- Holds the forearm-roll motor inside a robot's elbow and lets a fitter tension its belt.
- Datum: motor shaft centre at mid adjustment; v points to the driven pulley, u across.
- Motor: 60 mm square flange, 7 mm thick, pilot 50 × 3 mm, four 4.5 mm holes on a 70 mm circle at 45°. Its shaft points through this part.
- Housing: two ledges with four M4 threads at u = ±42, v = 16 and −6. The walls beside them are 104 mm apart.
- Adjustment: 4 mm in all, along v.
- Room below, at mid adjustment: the housing's cast rear sill lies at v = −31.8, under the motor's body; a cast floor lies at about v = −31, under the plate beyond u = 32.
- Load: driving pull of the belt up to about 240 N along v, with its preload on top, plus the 1.6 kg motor on a moving arm.
- Closed, dry space; screws are reached from the motor's side.
- Quantity: 500 a year.

The motor needs a stiff flat seat that slides along one line. A single plate does it: 4.76 mm S235, laser-cut, with the pilot bore finished and the threads tapped, and zinc as its finish.

The plate is 100 × 58 mm, which leaves 2 mm to the wall on each side. Its 50 mm bore centres the motor; the 3 mm pilot stays within the thickness. Four M4 threads take the motor's screws from behind, so no nuts are needed on the belt side.

Four slots, 4.8 mm wide with 5 mm between their end centres, lie over the ledge threads and run along v. Away from the driven pulley the motor meets the housing's sill after 1.8 mm, and the plate meets the floor after 1.9 mm. Slots with 4 mm between their end centres, centred on the threads, would give 2.4 mm toward the pulley with the screws' play. That would leave 2.4 + 1.8 = 4.2 mm in all, and under 4 mm where the casting runs thick. So each slot is 1 mm longer at its end away from the driven pulley, which gives 3.4 mm toward it: 3.4 + 1.8 = 5.2 mm in all, and the sill may stand 1.2 mm too high. The slots' screws stand 42 mm off centre, outside the 30 mm half-width of the motor, where a key reaches them with the motor in place. Washers bridge the slots.

The model, in FreeCAD:

```python
"""J4 motor plate."""

import math
import FreeCAD as App
import Part
from FreeCAD import Vector

CLEARANCE = {3: 3.4, 4: 4.5, 5: 5.5, 6: 6.6, 8: 9, 10: 11}
STEEL_PLATE = 4.76

# AC servo motor 60 frame, 400 W 400 V 1.5 A, 1.27 N m
SERVO_60_LONG = dict(pilot=50, pcd=70, screw=4)

BELT_TRAVEL = 4  # of a motor in its slots
J4_PLATE, J4_PLATE_SCREWS, J4_LEDGE_UP = (100, 58), (84, 22), 5
J4_SLOT_MORE = 1  # at each slot's lower end: the motor meets the housing's sill before it has gone 2 down, so it may go further up


def polar(radius, degrees):
    return radius * math.cos(math.radians(degrees)), radius * math.sin(math.radians(degrees))


def circle_of(pcd, count, start=0):
    return [polar(pcd / 2, start + k * 360 / count) for k in range(count)]


def corners(wide, high):
    return [(u * wide / 2, v * high / 2) for u, v in ((1, 1), (-1, 1), (-1, -1), (1, -1))]


def motor_screws(motor):
    return circle_of(motor["pcd"], 4, 45)


def slot(x, y, between, wide, height):
    """A slot with round ends along y, between its ends' centres."""
    r, low, high = wide / 2, y - between / 2, y + between / 2
    a, b = Vector(x + r, low, 0), Vector(x + r, high, 0)
    c, d = Vector(x - r, high, 0), Vector(x - r, low, 0)
    outline = Part.Wire([
        Part.LineSegment(a, b).toShape(),
        Part.Arc(b, Vector(x, high + r, 0), c).toShape(),
        Part.LineSegment(c, d).toShape(),
        Part.Arc(d, Vector(x, low - r, 0), a).toShape(),
    ])
    return Part.Face(outline).extrude(Vector(0, 0, height))


motor = SERVO_60_LONG
wide, high = J4_PLATE

plate = Part.makeBox(wide, high, STEEL_PLATE, Vector(-wide / 2, -high / 2, 0))
upright = [e for e in plate.Edges if e.BoundBox.ZLength > STEEL_PLATE / 2]
plate = plate.makeFillet(5, upright)

# slots, to tension the belt
tools = [
    slot(u, v + J4_LEDGE_UP - J4_SLOT_MORE / 2, BELT_TRAVEL + J4_SLOT_MORE, CLEARANCE[4] + 0.3, STEEL_PLATE)
    for u, v in corners(*J4_PLATE_SCREWS)
]
tools.append(Part.makeCylinder(motor["pilot"] / 2, STEEL_PLATE))
tools += [Part.makeCylinder(motor["screw"] / 2, STEEL_PLATE, Vector(u, v, 0)) for u, v in motor_screws(motor)]

result = plate.cut(tools)
Part.show(result)
```
